An energy chain feeds a robot that travels along a steel beam. Its lower run needs a support on the beam's rear face, which is 100 mm high.

Take x = 0 at a point 30 mm to the right of the chain's fixed end. The lower run lies to the left and reaches x −1877 when the robot is at that end of its travel. The chain is 50 mm wide and 34 mm high; its middle is 40 mm behind the beam's face and its underside 13 mm above the beam's lower edge. Its end bracket takes two M4 screws at x −40, 32 mm apart. The cables leaving the chain must be tied down at x = 0. A wall stands 107 mm behind the beam. Acid traces are in the air. Quantity: 12 a year.

An angle folded from 3 mm stainless 304 does the job. Its 40 mm leg is welded flat to the beam's face, and its 80 mm floor carries the chain, with 12 mm free toward the leg and 15 mm at the open rear edge. The floor ends 27 mm short of the wall.

The trough runs from x −1880 to 30, a length of 1910 mm, so the lower run is supported wherever the robot stands.

The 3 mm sheet gives an M4 screw about four threads, enough for a bracket that only locates the chain, so no nuts are needed beneath. At x = 0, two slots of 12 × 4 mm leave a bridge between them for a cable tie. It takes the pull of the cables before it reaches their connections.

The laser cuts the blank and the slots, one fold forms it, and the two screw holes are drilled and tapped.

CAD program (build123d, mm):

```python
"""Chain trough. The brief's x = 0, where the cables are tied, is x = 2000 here; y = 0 is the chain's middle, and z = 0 the floor's underside."""

from build123d import *

UP = Vector(0, 0, 1)
SIDES = (-1, 1)
CUT = Mode.SUBTRACT


def about(middle, size):
    return middle - size / 2, middle + size / 2


def ends(span):
    """A single number is a width about the origin."""
    return tuple(sorted(span)) if isinstance(span, tuple) else about(0, span)


def row(count, pitch, middle=0):
    return [middle + pitch * (k - (count - 1) / 2) for k in range(count)]


def grid(xs, ys, zs):
    xs, ys, zs = (values if isinstance(values, (list, tuple)) else [values] for values in (xs, ys, zs))
    return [(x, y, z) for x in xs for y in ys for z in zs]


LENGTH = 4000
MIDDLE = LENGTH / 2
ANGLE_T = 3
TROUGH = (80, 40)
TROUGH_WALL = 3
TROUGH_X = (120, MIDDLE + 30)
CHAIN_START = (30, 75)
CHAIN_SCREWS = grid(-CHAIN_START[0] - 10, row(2, 32), 0)


def prism(axis, corners, span, mode=Mode.ADD):
    """An outline in the two other coordinates, extruded over a span of the axis. A third number rounds its corner."""
    low, high = ends(span)
    plane = {"x": Plane.YZ.offset(low), "y": Plane.XZ.offset(-high), "z": Plane.XY.offset(low)}[axis]
    with BuildSketch(plane) as outline:
        Polygon(*[corner[:2] for corner in corners], align=None)
        for u, v, r in (corner for corner in corners if any(corner[2:])):
            fillet(outline.vertices().sort_by_distance((u, v, 0))[0], r)
    extrude(outline.sketch, amount=high - low, dir=plane.z_dir, mode=mode)


def block(x, y, z, r=0, axis="z", mode=Mode.ADD):
    """A block over three spans; r rounds the edges along the axis."""
    spans = {"x": ends(x), "y": ends(y), "z": ends(z)}
    along = spans.pop(axis)
    (u0, u1), (v0, v1) = spans.values()
    prism(axis, [(u0, v0, r), (u1, v0, r), (u1, v1, r), (u0, v1, r)], along, mode)


def pocket(x, y, z, r=0, axis="z"):
    block(x, y, z, r, axis, CUT)


def rods(places, way, d, length, mode=Mode.ADD):
    places = places if isinstance(places, list) else [places]
    with Locations(*[Plane(place, z_dir=way).location for place in places]):
        Cylinder(d / 2, length, align=(Align.CENTER, Align.CENTER, Align.MIN), mode=mode)


def holes(places, way, d, depth):
    rods(places, way, d, depth, CUT)


def shifted(places, x=0, y=0, z=0):
    return [Vector(place) + (x, y, z) for place in places]


def folded(axis, line, t, span):
    """Sheet with square bends of inside radius t: one face follows the line, and the metal lies to its left."""
    points = [Vector(point) for point in line]
    normals = [UP.cross((b - a).normalized()) for a, b in zip(points, points[1:])]
    near, far = [(points[0], 0)], [(points[0] + normals[0] * t, 0)]
    for point, before, after in zip(points[1:], normals, normals[1:]):
        turns_left = before.cross(after).Z > 0
        near.append((point, 2 * t if turns_left else t))
        far.append((point + (before + after) * t, t if turns_left else 2 * t))
    outline = [*near, (points[-1], 0), (points[-1] + normals[-1] * t, 0), *far[::-1]]
    prism(axis, [(point.X, point.Y, r) for point, r in outline], span)


def chain_seat(x, y):
    """A bridge for a cable tie, and the holes for an end bracket."""
    for side in SIDES:
        pocket(about(x, 12), about(y + side * 12, 4), (0, ANGLE_T))
    holes(shifted(CHAIN_SCREWS, x, y), UP, 4, ANGLE_T)


with BuildPart() as p:
    half = TROUGH[0] / 2
    folded("x", [(-half, TROUGH[1]), (-half, 0), (half, 0)], TROUGH_WALL, TROUGH_X)
    chain_seat(MIDDLE, 0)

result = p.part
```
